A gantry beam has to stand clear of the sheet it works on. This spacer sits between the beam and the foot plate at each end: two per machine.

Take the table's face and its lower edge as datums. The foot plate's top is 10.4 mm out from the face, the beam's back 100 mm out. The beam is 152.4 mm wide and 304.8 mm deep, and ends 245 mm below the table's edge. Sheet rollers, which reach 37 mm out, occupy the first 27 mm below that edge, and the gantry travels past them. The upper end is the same, turned over, without rollers.

Loads at the beam: 3.6 kN down the slope, 1.3 kN along the travel, and 140 N m of twist about the beam from the head hanging beside it. Everything is welded. Beam and spacers are stress-relieved and straightened before the foot plates are shimmed to one plane and stitch-welded on. The foot's sole is ground afterwards, which takes off only 0.45 mm.

The height is given: 100 - 10.4 = 89.6 mm. What I choose is the section, and a closed one resists the twist as well as both pushes.

A slice of 203.2 x 101.6 x 6.35 mm box section fits, with its long side along the beam. Centred 142 mm below the table's edge, it covers from 40 to 244 mm. It therefore clears the rollers by 13 mm and ends just inside the beam's end.

The pushes act at the beam's middle. With half the beam's depth, that is 89.6 + 152.4 = 242 mm from the foot plate. The 1.3 kN along the travel on this lever, plus the 140 N m, make about 455 N m, or 3.6 MPa across the narrow side. The 3.6 kN down the slope adds 4.7 MPa. Both are small for S235. The section is chosen for stiffness and weld length.

Both ends are sawn square. Small errors in length are taken up by the shims between spacer and foot plate. Grinding the sole can't remove them, since its 0.45 mm is needed for the pull of the last welds. S235 suits the welds.

CAD program (CadQuery, mm):

```python
"""Pedestal.

x = 0 is the foot plate's top, 10.4 mm out from the table's face, and x runs out to the beam's back.
y lies along the beam and z along the travel, both from the section's middle, 142 mm below the table's edge.
"""

import cadquery as cq

QUARTER = 6.35
POST = 101.6
BEAM_TUBE = (203.2, POST, QUARTER)
BEARER_TUBE = (76.2, 44.45, 5)
GRID_T = 25.4
FACE_W = -GRID_T - BEARER_TUBE[1]
HG25 = dict(rail=(23, 22), sunk=9, screw=6, block=(84, 48, 36), holes=(35, 35))  # ISO 12090 size 25
SEAT_T = 13.8
FOOT_T = 12.25
SADDLE_T = 18.2
SEAT_W = FACE_W + SEAT_T
SADDLE_W = SEAT_W + HG25["block"][2]
FOOT_W = SADDLE_W + SADDLE_T
BEAM_W = 100


def tube(section, length):
    """Box section along x from 0."""
    width, height, wall = section
    bore = (
        cq.Workplane("YZ")
        .rect(width - 2 * wall, height - 2 * wall)
        .extrude(length)
        .edges("|X")
        .fillet(wall)
    )
    return (
        cq.Workplane("YZ")
        .rect(width, height)
        .extrude(length)
        .edges("|X")
        .fillet(2 * wall)
        .cut(bore)
    )


result = tube(BEAM_TUBE, BEAM_W - FOOT_W - FOOT_T)
```
